Design the holder for a warning lamp on the front of a tow tractor's upright sheet panel. The lamp is 104 mm wide, 60 high and 44 deep, weighs 0.45 kg, and has an M6 thread in the middle of each side, on its tilting axis. It must be set anywhere from level to 20° downward and stay there over floor joints. The panel offers two M5 threads, 50 mm apart on a level line, and midway between them a hole for the lamp's 12 mm conduit. We need 400 a year, painted, for indoor use.

Two side threads on one axis call for a U that grips the lamp between its arms. It is laser-cut from 3 mm DC01 and bent twice, with inner radii of 3 mm. Inside it measures 104 mm, so the M6 screws clamp the arms onto the lamp and friction holds the tilt.

The pivot holes, 6.6 mm, lie 42 mm in front of the panel, which is 39 mm from the sheet's front face. Tilted by 20°, the lamp's rear edge reaches back 22 cos 20° + 30 sin 20° = 31 mm. That leaves 8 mm, enough for the heads of the M5 screws. The back has two 5.5 mm holes for them and a 14 mm hole for the conduit. Arms 30 mm high are stiff enough for 0.45 kg and leave half the lamp's height open to the air; their tips are rounded by 10 mm.

CAD program (OpenSCAD, mm):

```openscad
// Lamp bracket.
//
// x runs across, y to the rear, z up from the ground under the tractor. The panel's front face is y = -80; midway between its two threads, x = 0 and z = 1381.

$fn = 96;
eps = 0.01;

CLEAR_5 = 5.5;
CLEAR_6 = 6.6;
SKIN = 3;  // thickness of the bracket's sheet
HOOP_Y = -90;
GUARD_D = 20;
MAST_Y = HOOP_Y + GUARD_D / 2;
LAMP_Y = -122;
LAMP_Z = 1381;
LAMP_W = 104;
LAMP_SCREWS = [-25, 25];
LAMP_LEAD = 14;

half = LAMP_W / 2 + SKIN;
tip = LAMP_Y - 12;
height = 30;
bend = 3;    // inner radius of the folds
corner = 10; // radius of the flanks' front corners

// A rectangle around the bracket, reaching past its open front.
module outside() {
    r = bend + SKIN;
    front = tip - 2 * r;
    offset(r = r) offset(delta = -r)
        translate([-half, front]) square([2 * half, MAST_Y - front]);
}

// The section of the bent sheet, with a front wall beyond the tips.
module folded() {
    difference() {
        outside();
        offset(delta = -SKIN) outside();
    }
}

// The bracket seen from the right, y and z, with z from the middle of the lamp.
module flank() {
    hull() {
        for (side = [-1, 1])
            translate([tip + corner, side * (height / 2 - corner)]) circle(r = corner);
        translate([tip + corner, -height / 2])
            square([MAST_Y + 1 - tip - corner, height]);
    }
}

// A hole through the back, at that x.
module back_bore(diameter, x) {
    translate([x, MAST_Y + eps, 0]) rotate([90, 0, 0])
        cylinder(d = diameter, h = SKIN + 2 * eps);
}

module bracket() {
    difference() {
        // The flank's outline trims the sheet to height and opens its front.
        intersection() {
            linear_extrude(height + 2, center = true) folded();
            rotate([90, 0, 90]) linear_extrude(2 * half + 2, center = true) flank();
        }
        // Lamp pivots, through both flanks
        translate([0, LAMP_Y, 0]) rotate([0, 90, 0])
            cylinder(d = CLEAR_6, h = 2 * half + 2, center = true);
        for (x = LAMP_SCREWS) back_bore(CLEAR_5, x);
        back_bore(LAMP_LEAD, 0);
    }
}

translate([0, 0, LAMP_Z]) bracket();
```
